Design the mount on which a whip antenna folds, at the stern of a small boat. The whip ends in a round knuckle 19 mm across with flats 15 mm apart; its tail reaches 10 mm behind the pivot.

Datum: the middle of the mount's foot, with x up the stern face and y square out of it. The pivot lies at x -1, y 28, and runs crosswise. The whip must stop at 53.5 degrees from y towards +x, and at 36.5 degrees the other way. A hand-turned M6 screw on the pivot squeezes the knuckle between two 1.6 mm washers. Under its head lies a 2 mm plate, kept from turning by a 4 x 16 mm dowel 21 mm nearer the foot. The screw is 30 mm long.

The stern has two 5.5 mm holes at x ±19; M5 x 16 screws come through 6.7 mm of deck, plate and gasket. The joint holds 1.5 N m. Salt spray. 100 a year.

Clamp thread, stops and foot belong in one stiff piece that stands salt, so it is milled from 6061 and anodised. The block is 60 x 40 x 28 mm.

A pocket 15 mm deep, open to one side, takes the knuckle. Round the pivot its radius is 14.5 mm, since the tail's corner swings at 13.8 mm at most. From there it fans out, 19.1 mm wide in each end position, so its walls are the two stops and bear along the knuckle's side.

Behind the pocket 13 mm remain for the M6 thread. Washers, knuckle and plate use 20.2 mm of the screw, so 9.8 mm engages. The dowel's hole is 11 mm deep, in the open face.

The foot has two M5 threads 11 mm deep; the screws reach 9.3 mm into them. Set 38 mm apart, they share the joint's 1.5 N m as about 40 N of pull. Tumbling breaks the edges that hands touch.

CAD program (OpenSCAD, mm):

```openscad
// Whip bracket. x runs up the stern face, y away from it, and z to starboard; the pocket opens to port.

$fn = 96;

STERN_LEAN = 33;
WHIP_BLOCK = [60, 40, 28];
WHIP_PIVOT = [-1, 28];
WHIP_SCREWS = [-19, 19];
WHIP_TAPPED = [11, 14];
WHIP_LEAN = 3.5;
WHIP_FOLD = 90;
KNUCKLE_D = 19;
KNUCKLE_LENGTH = 62;
WHIP_POCKET_R = 14.5;
WHIP_POCKET_DEPTH = 15;
DOWEL = [4, 16];
DOWEL_OFF = 21;
DOWEL_SUNK = 9;
eps = 0.01;

WHIP_UP = 180 - STERN_LEAN - 90 - WHIP_LEAN; // the whip's angle from the stern face's normal

// The fan in which the knuckle swings; its two walls are the stops.
module whip_pocket() {
    knuckle_width = KNUCKLE_D + 0.1;
    translate(WHIP_PIVOT) {
        circle(WHIP_POCKET_R);
        for (angle = [WHIP_UP, WHIP_UP - WHIP_FOLD / 2, WHIP_UP - WHIP_FOLD])
            rotate(-angle)
                translate([-knuckle_width / 2, 0])
                    square([knuckle_width, KNUCKLE_LENGTH]);
    }
}

module whip_outline() {
    half = WHIP_BLOCK[0] / 2;
    height = WHIP_BLOCK[1];
    radius = 2;
    hull() {
        translate([-half, 0])
            square([2 * half, height - radius]);
        for (x = [-half + radius, half - radius])
            translate([x, height - radius])
                circle(radius);
    }
}

width = WHIP_BLOCK[2];

difference() {
    translate([0, 0, -width / 2])
        linear_extrude(width)
            whip_outline();

    translate([0, 0, -width / 2 - eps])
        linear_extrude(WHIP_POCKET_DEPTH + eps)
            whip_pocket();

    translate(WHIP_PIVOT)
        cylinder(r = 3, h = width + 2 * eps, center = true); // M6

    translate([WHIP_PIVOT[0], WHIP_PIVOT[1] - DOWEL_OFF, -width / 2 - eps])
        cylinder(d = DOWEL[0], h = DOWEL_SUNK + 2 + eps);

    for (x = WHIP_SCREWS)
        translate([x, -eps, 0])
            rotate([-90, 0, 0]) {
                cylinder(r = 2.5, h = WHIP_TAPPED[0] + eps); // M5
                cylinder(r = 2.1, h = WHIP_TAPPED[1] + eps);
            }
}
```
